Lower half of a sliding deck that brings four plates under a pipetting head. Datum: midway between the rails, z = 0 on their mounting faces.
- Below: two rails, 586 x 12 mm, at y = ±38, M4 threads at x = 0, ±150, ±275. A gear rack, 475 x 12 x 8 mm, its back at y = 18.4, M4 threads at y = 13.4, x = 0, ±100, ±200.
- Above: the deck's top stands on a 592 x 88 mm foot at z = 6, with M4 threads at (±147, -18) and (±289, ±18). Its rim, 616 x 144 mm around y = -4, hangs at z = 18. Foot and front rail share the front line y = -44.
- Fixed base at z = -12. Buffers, 20 mm across, at (±64, -9), top at z = -3, must stop the deck after 222 mm each way.
- Carriages on the base, 45.4 x 27 mm, at (±43.5, ±38), top at z = -3.5. Pins in front of the front pair reach y = -55.5 and z = -8.
- Loads: 800 N down over the carriages (x = ±43.5); 80 N on the end of the extended deck.
- Two flat places for 43 x 18 mm labels in front.
- Ethanol wipes; 150 a year.

The carrier joins rails, rack and deck top, so it is milled from one piece of 6061-T6. Powder coat covers the outside, and the seats stay bare.

A bay from below, 592 x 114 x 10 mm, holds rails and rack on one flat roof. Its end walls are the stops: 64 + 10 + 222 = 296 mm from the middle. The hollow above saves weight and gives access to the screws. Between the two remains a 6 mm floor, with the heads for rails and rack sunk 2.5 mm so that the top's foot stands flat.

A hand on the extended end bends the deck at the carriages with 80 N x 486 mm = 39 N·m, plus the deck's own weight. The 27.8 mm high sides stiffen the floor against this. They end 0.2 mm below the top's rim, so the load goes through the foot.

Four pins pass through the floor at y = -46 and locate both the front rail and the foot. Four more stand behind the rack.

The model, in FreeCAD:

```python
"""Deck carrier. The model's z = 0 is its underside, 10 mm below the rails' mounting faces; names that end in _Z are heights above the bench."""

import FreeCAD as App
import Part
from FreeCAD import Vector

PLATE = 12
DOWEL_D = 4
DOWEL_FIT = 3.99
BED_Z = 63
NEST_PITCH = 147
NEST_XS = [(i - 1.5) * NEST_PITCH for i in range(4)]
BAY_R = 5.5
PAN, PAN_R, PAN_FLOOR, SEAM_GAP = (600, 130), 15, 6, 0.2  # the hollow of the carrier
DECK, DECK_Y, DECK_R, DECK_STEP = (616, 144), -4, 22, 1
DECK_Z = 78
DECK_SEAM_Z = 106
KEEL_CHAMFER = 6
DECK_RAIL_Y = 38
MODULE = 0.8
PINION_TEETH = 18
RACK_W = 12
PINION_R = MODULE * PINION_TEETH / 2
RACK_Y = PINION_R - MODULE + RACK_W / 2
GUIDE_W, GUIDE_OVER, GUIDE_LENGTH = 12, 13, 586
BED_TOP_Z = BED_Z + PLATE
DECK_ROOF_Z = BED_TOP_Z + GUIDE_OVER
DECK_BAY = (GUIDE_LENGTH + 6, 114)
PAN_Z = DECK_ROOF_Z + PAN_FLOOR
SPIGOT = (DECK_BAY[0], 2 * DECK_RAIL_Y + GUIDE_W)  # the foot of the deck's top

CLEARANCE = 4.5
COUNTERBORE = 8
SCREW_GRIP = 3.5

DECK_RAIL_SCREWS = [(x, y) for y in (-DECK_RAIL_Y, DECK_RAIL_Y) for x in (-275, -150, 0, 150, 275)]  # on the rail's pitch of 25
GEAR_RACK_SCREWS = [(x, RACK_Y + 1) for x in (-200, -100, 0, 100, 200)]
DECK_SCREWS = [(-NEST_PITCH, -18), (NEST_PITCH, -18)] + [(x, y) for x in (-289, 289) for y in (-18, 18)]
RAIL_PINS = [(x, -(SPIGOT[1] + DOWEL_D) / 2) for x in NEST_XS]  # front rail and deck top
RACK_PINS = [(x, RACK_Y + (RACK_W + DOWEL_D) / 2) for x in NEST_XS]

height = DECK_SEAM_Z - SEAM_GAP - DECK_Z


def holes(points, d, bottom=0):
    """Round holes at each point, from a height up to the top of the carrier."""
    return [Part.makeCylinder(d / 2, height - bottom, Vector(x, y, bottom)) for x, y in points]


def rounded(w, h, r, y, bottom, top):
    """A block with round upright edges, centred on x = 0 and the given y."""
    block = Part.makeBox(w, h, top - bottom, Vector(-w / 2, y - h / 2, bottom))
    return block.makeFillet(r, [e for e in block.Edges if e.BoundBox.ZLength > 1])


part = rounded(DECK[0] - 2 * DECK_STEP, DECK[1] - 2 * DECK_STEP, DECK_R - DECK_STEP, DECK_Y, 0, height)
part = part.makeChamfer(KEEL_CHAMFER, [e for e in part.Edges if e.CenterOfMass.z < 0.01])
part = part.cut(rounded(*DECK_BAY, BAY_R, 0, -1, DECK_ROOF_Z - DECK_Z))
part = part.cut(rounded(*PAN, PAN_R, DECK_Y, PAN_Z - DECK_Z, height + 1))

sunk = DECK_RAIL_SCREWS + GEAR_RACK_SCREWS
part = part.cut(holes(DECK_SCREWS + sunk, CLEARANCE))
part = part.cut(holes(sunk, COUNTERBORE, DECK_ROOF_Z + SCREW_GRIP - DECK_Z))
part = part.cut(holes(RAIL_PINS + RACK_PINS, DOWEL_FIT))

result = part
Part.show(result)
```
